- Closes the rear opening of a robot's cast base and carries everything that plugs in there.
- Coordinates: y across from the base's centre, z up from the floor, seen from inside with y to the right.
- Base: four M4 threads at y ±57, z 36 and 138. The face is 136 mm wide and ends at z 156. The opening lies within y -48 to 52 and z 29 to 131. A foam gasket lies between, with a 1 mm steel ring round each screw as a stop.
- Power connector centred at y 14, z 87: body 34 x 64 mm through the plate, four M4 screws at ±16 and ±41.5 mm from its centre, flange 3 mm thick.
- Two air unions with M9 threads at y 45, z 98 and 122.
- M4 earth screw at y -40, z 36.
- Load: plugging and latching by hand.
- Splashed with coolant; IP67. 4,000 a year.

Everything here is a hole in a flat sheet, so laser cutting makes it with no tool to pay for. I choose 5052-H32, which resists coolant and takes paint.

Thickness follows from the threads. The connector's screws go into the plate, so that it comes off from outside with no loose nuts behind it. At 5 mm, an M4 thread has seven turns in the plate itself, and the plate stays flat on its foam between screws more than 100 mm apart.

The outline is 130 x 126 mm with 6 mm corners, inside the casting's face all round. The connector's opening is 35 x 65 mm, half a millimetre clear on each side. The unions get 9.3 mm holes and the four fixing screws 5 mm holes, which take up the casting's tolerance. The five M4 threads are tapped in a jig; then the plate is tumbled and painted, with the threads plugged. Serrated washers under the earth screw's head and under its terminal bite through the paint into the metal. The M4 threads in plate and casting run through into the base, so every screw goes in with thread lock, which seals them against coolant.

The model, in build123d:

```python
"""Connector plate, drawn lying flat: x is the brief's y, and y is its height z. The outer face is at z = 0, the inner one at z = 5."""

import math
from collections import namedtuple
from build123d import *

def sign(side):
    return 1 if side[0] == "+" else -1


def spot(side, level, at=(0, 0)):
    """A point from its level along the side's axis and its two other coordinates, in the order x, y, z."""
    point = list(at)
    point.insert("XYZ".index(side[-1]), level)
    return Vector(*point)


def facing(side, level, at=(0, 0)):
    """The plane at that level that looks toward that side."""
    return Plane(spot(side, level, at), (0, 1, 0) if side[1] == "X" else (1, 0, 0), spot(side, sign(side)))


def polar(radius, degrees, at=(0, 0)):
    return at[0] + radius * math.cos(math.radians(degrees)), at[1] + radius * math.sin(math.radians(degrees))


def four(u, v, at=(0, 0)):
    return [(at[0] + a * u, at[1] + b * v) for a, b in ((1, 1), (-1, 1), (-1, -1), (1, -1))]


def oblong(u0, u1, v0, v1, r):
    """The corners of a rounded rectangle. An outline is a taut line round circles (u, v, r), anticlockwise; r is negative in a hollow."""
    return [(u1 - r, v1 - r, r), (u0 + r, v1 - r, r), (u0 + r, v0 + r, r), (u1 - r, v0 + r, r)]


def tangents(corners):
    """For each circle of an outline, the bearings from its centre at which the line arrives and leaves."""
    leave = [math.degrees(math.atan2(b[1] - a[1], b[0] - a[0]) - math.acos((a[2] - b[2]) / math.dist(a[:2], b[:2])))
             for a, b in zip(corners, corners[1:] + corners[:1])]
    return [(a, a + ((b - a) % 360 if c[2] >= 0 else -((a - b) % 360))) for c, a, b in zip(corners, leave[-1:] + leave, leave)]


def outline(axis, level, corners):
    if len(corners) == 1:
        return Wire.make_circle(corners[0][2], facing("+" + axis[-1], level, corners[0][:2]))
    arcs = [[spot(axis, level, polar(c[2], t, c)) for t in (a, (a + b) / 2, b)] for c, (a, b) in zip(corners, tangents(corners))]
    edges = []
    for corner, arc, following in zip(corners, arcs, arcs[1:] + arcs[:1]):
        edges += ([Edge.make_three_point_arc(*arc)] if corner[2] else []) + [Edge.make_line(arc[2], following[0])]
    return Wire(edges)


REAR_PLATE, REAR_SCREWS = oblong(-65, 65, 24, 150, 6), four(57, 51, (0, 87))
CONNECTOR_AT, AIR_UNIONS, EARTH_AT = (14, 87), [(45, 122), (45, 98)], (-40, 36)
Plate = namedtuple("Plate", "thick corners openings taps", defaults=((), ()))


def round_holes(diameter, places):
    return [[(*at, diameter / 2)] for at in places]


CONNECTOR_HOLES = (16, 41.5)
CUT_OUT = oblong(-17.5, 17.5, -32.5, 32.5, 3)
UNION_M = 9
CONNECTOR_SCREWS = four(*CONNECTOR_HOLES, CONNECTOR_AT)
CONNECTOR_PLATE = Plate(5, REAR_PLATE, [[(CONNECTOR_AT[0] + y, CONNECTOR_AT[1] + z, r) for y, z, r in CUT_OUT], *round_holes(5, REAR_SCREWS),
                                        *round_holes(UNION_M + 0.3, AIR_UNIONS)],
                        [(4, CONNECTOR_SCREWS + [EARTH_AT])])
piece = CONNECTOR_PLATE

with BuildPart() as part:
    extrude(Face(outline("Z", 0, piece.corners), [outline("Z", 0, opening) for opening in piece.openings]), piece.thick, dir=(0, 0, 1))
    for m, places in piece.taps:
        with Locations(*[(*at, piece.thick) for at in places]):
            Hole(m / 2)

result = part.part
```
